A short drive chain runs on the outside of each track module and needs covering against fingers and grit. Twenty a year.

Datum: the drive shaft's axis, on the plate's outer face. The motor's axis is 69.6 mm away along x, and can move 1.5 mm further. The chain reaches 24.2 mm round the shaft and 18.2 mm round the motor's axis. Both hubs end 23.6 mm above the plate. Screw heads, 7.6 mm wide and 2.2 mm high, stand up to 27.5 mm from each axis.

The plate has M3 threads at (98.1, 0), (34.8, 28.5) and (34.8, -28.5). Its lower edge passes 34 mm below the shaft. This cover is the widest point of the vehicle, so keep it shallow. It will brush against stands now and then.

At twenty a year a mould doesn't pay, so the cover is printed in PA12 powder. That also needs no supports under the rounded edge and the counterbores, and the nylon survives knocks.

The shape follows the two wheels: two 34 mm radii, 69.6 mm apart. With 2 mm walls the inside radius is 32 mm. The screw heads reach 27.5 + 3.8 = 31.3 mm, so they just fit, and the cover stays within the plate's lower edge. The depth is 27 mm, which leaves 1.4 mm over the hubs. A 9 mm radius round the outer edge lets it slide off whatever it brushes.

Three 9.5 mm bosses stand over the threads. Each is counterbored down to a 3 mm floor, so short M3 screws hold the cover at the plate and their heads stay sunk. The side bosses clear the chain by about 2.5 mm.

The model, in FreeCAD:

```python
"""Chain cover. Its rim lies on z = 0, the drive shaft passes at the origin and the motor's shaft on +x."""

import math

import FreeCAD as App
import Part
from FreeCAD import Vector

M3_CLEAR = 3.4


def polar(radius, degrees):
    angle = math.radians(degrees)
    return Vector(radius * math.cos(angle), radius * math.sin(angle), 0)


TO_MOTOR = polar(69.6, 175)  # from the drive shaft
COVER_R, COVER_H, COVER_EDGE = 34, 27, 9
COVER_T, COVER_BOSS_D, COVER_SCREW_BORE, COVER_SCREW_FLOOR, COVER_SCREW_R = 2, 9.5, 6.5, 3, 28.5
COVER_SCREWS = [(TO_MOTOR.Length + COVER_SCREW_R, 0), (TO_MOTOR.Length / 2, COVER_SCREW_R), (TO_MOTOR.Length / 2, -COVER_SCREW_R)]


def rounded_slot(radius, height, edge):
    """A slot around both shafts, with its top edge rounded."""
    length = TO_MOTOR.Length
    wire = Part.Wire([
        Part.LineSegment(Vector(0, -radius, 0), Vector(length, -radius, 0)).toShape(),
        Part.Arc(Vector(length, -radius, 0), Vector(length + radius, 0, 0), Vector(length, radius, 0)).toShape(),
        Part.LineSegment(Vector(length, radius, 0), Vector(0, radius, 0)).toShape(),
        Part.Arc(Vector(0, radius, 0), Vector(-radius, 0, 0), Vector(0, -radius, 0)).toShape(),
    ])
    slot = Part.Face(wire).extrude(Vector(0, 0, height))
    top_edges = [e for e in slot.Edges if e.CenterOfMass.z > height - 0.01]
    return slot.makeFillet(edge, top_edges)


body = rounded_slot(COVER_R, COVER_H, COVER_EDGE)

# The cavity leaves the screw bosses standing
cavity = rounded_slot(COVER_R - COVER_T, COVER_H - COVER_T, COVER_EDGE - COVER_T)
bosses = [Part.makeCylinder(COVER_BOSS_D / 2, COVER_H, Vector(x, y, 0)) for x, y in COVER_SCREWS]
for boss in bosses:
    cavity = cavity.cut(boss)
cover = body.cut(cavity)

for x, y in COVER_SCREWS:
    cover = cover.cut(Part.makeCylinder(COVER_SCREW_BORE / 2, COVER_H - COVER_SCREW_FLOOR, Vector(x, y, COVER_SCREW_FLOOR)))
    cover = cover.cut(Part.makeCylinder(M3_CLEAR / 2, COVER_H, Vector(x, y, 0)))

result = cover.removeSplitter()
Part.show(result)
```
